Design the thumb piece of a handheld cell counter that is held like a pipette. The thumb pushes it 10 mm along a steel rod's axis to arm a count, and a spring returns it.

Sizes are from the rod's axis and its upper end, at rest.
- The rod is 5 mm in diameter with a 4 mm end face. It is keyed against turning. The piece stays on it for good.
- A flat wall of the case runs parallel to the axis, 13.4 mm behind it. The piece must not rub on it.
- A collar round the rod begins 26 mm below the rod's end and must not be touched at full stroke.
- The case is 55 mm wide at its widest; stay within that.
- The thumb may land off centre. It normally pushes with up to 8 N, but allow 80 N.
- It is wiped with 70% ethanol at 15 to 30 °C.
- We need 3,000 a year.

The thumb may land anywhere, so the cap is a broad dome, about 49 mm wide and 30 mm from back to front. Its back is nearly straight and lies 12.7 mm behind the axis, which leaves 0.7 mm to the case wall. At full stroke the front edge is still about 2 mm short of the collar's level.

It is injection moulded in ABS as a hollow shell that widens toward its rim, so it draws straight off the core. A central boss takes the rod in a blind bore. The bore is 4.98 mm for a press fit on the 5 mm rod, and opens to 5.4 mm at the mouth so that the rod starts easily. That fit alone will not surely keep the cap on for good: a moulded bore can vary by 0.05 mm, more than the 0.02 mm of interference, and a loose cap can also turn on the round rod and touches the case wall after about 4°. So the rod's designer is asked to roll a straight knurl on its top 8 mm, 5.2 mm over the crests. They bite into the bore by 0.22 mm on the diameter, and still by 0.17 mm if it is moulded 0.05 mm too wide. The knurl also fixes the cap's angle, so a jig must line the cap up with the rod's key as it is pressed on.

The rod's end sits on the floor of that bore, so a hard push along the axis does not rely on the press fit: 80 N / 12.6 mm² = 6.4 MPa. Near the rim, 80 N also tries to tilt the cap on the rod, which is to be tested. Three ribs carry an off-centre push from the shell to the boss. They are about 1 mm thick, thinner than the walls behind them, to limit sink marks on the thumb face.

The part in CadQuery (millimetres):

```python
"""Plunger cap.

Origin on the rod's axis at its upper end; x runs down the rod, z away from the case wall.
The tables CAP and CAP_ROOM count from 50 mm above that end and 18 mm behind the axis.
"""

import math
import cadquery as cq

ROD_Z, ROD_D = 18, 5
ROD_TOP = 50
KNURL_L = 8  # the length of rod that is to be knurled, 5.2 over its crests
CAP_BOSS = 8.5
CAP_BORE = ROD_D - 0.02
CAP = [(54.3, 0.32, 23.8, 5.3, 35), (52.6, 0.3, 23.4, 5.4, 34.8), (50.6, 0.25, 21.2, 5.7, 33.5), (48.5, 0.19, 17, 6.2, 30.8), (46.7, 0.14, 11, 7.8, 26), (45.9, 0.11, 4, 12, 18.5)]  # x at the back, slope, half width, back, front
CAP_ROOM = [(55.3, 0.32, 21.6, 7.1, 33.3), (53, 0.29, 20.2, 7.3, 32.6), (51, 0.22, 16.3, 7.8, 30.2), (49, 0.15, 9.5, 9.8, 24.5), (48.2, 0.12, 3.5, 13, 18)]


def smooth(points):
    """A clamped cubic B-spline with these poles, drawn through its knots."""
    p = [cq.Vector(*point) for point in points]
    through = [(a + b * 4 + c) * (1 / 6) for a, b, c in zip(p[1:-1], p[2:-1], p[3:-1])]
    through[0] = p[1] * (1 / 4) + p[2] * (7 / 12) + p[3] * (1 / 6)
    through[-1] = p[-2] * (1 / 4) + p[-3] * (7 / 12) + p[-4] * (1 / 6)
    through = [p[0]] + through + [p[-1]]
    return cq.Edge.makeSpline(
        through,
        tangents=[(p[1] - p[0]) * 3, (p[-1] - p[-2]) * 3],
        parameters=[float(i) for i in range(len(through))],
        scale=False,
    )


def rib(y0, y1, z0, z1, tip, root, draft=0.7):
    """A drafted block along x, to these sizes at its tip."""
    more = abs(root - tip) * math.tan(math.radians(draft))
    return (
        cq.Workplane("YZ", origin=(tip, (y0 + y1) / 2, (z0 + z1) / 2))
        .rect(y1 - y0, z1 - z0)
        .workplane(offset=root - tip)
        .rect(y1 - y0 + 2 * more, z1 - z0 + 2 * more)
        .loft(ruled=True)
    )


def turned(*profile):
    """A round about x from (x, diameter) corners."""
    return cq.Workplane("XY").polyline([(x, d / 2) for x, d in profile]).close().revolve(360, (0, 0, 0), (1, 0, 0))


def bore(x0, d0, x1, d1):
    return turned((x0, 0), (x0, d0), (x1, d1), (x1, 0))


def cap_body(rows):
    """Rounded triangles with a nearly straight back, on planes that slope toward the front."""
    half = [(0.3, 0), (0.7, 0.015), (1.04, 0.035), (1.04, 0.17), (0.66, 0.58), (0.28, 1.01)]
    outline = [(0, 0)] + half + [(-y, z) for y, z in reversed(half)] + [(0, 0)]
    sections = [
        cq.Wire.assembleEdges([smooth([(x - ROD_TOP + slope * (z0 - CAP[0][3] + z * (z1 - z0)), y * w, z0 + z * (z1 - z0) - ROD_Z) for y, z in outline])])
        for x, slope, w, z0, z1 in rows
    ]
    return cq.Workplane(obj=cq.Solid.makeLoft(sections))


# boss and three ribs
room = (
    cap_body(CAP_ROOM)
    .cut(bore(-4, 9.6, CAP_BOSS, 9.2))
    .cut(rib(-25, 25, -0.5, 0.5, CAP_BOSS - 2, -5, 0.5))
    .cut(rib(-0.5, 0.5, 0, 18, CAP_BOSS - 2, -5, 0.5))
)

cap = (
    cap_body(CAP)
    .cut(room)
    .cut(turned((0, 0), (0, CAP_BORE), (KNURL_L - 2.5, CAP_BORE), (KNURL_L, CAP_BORE + 0.05), (CAP_BOSS + 0.5, ROD_D + 0.8), (CAP_BOSS + 0.5, 0)))
)

result = cap
```
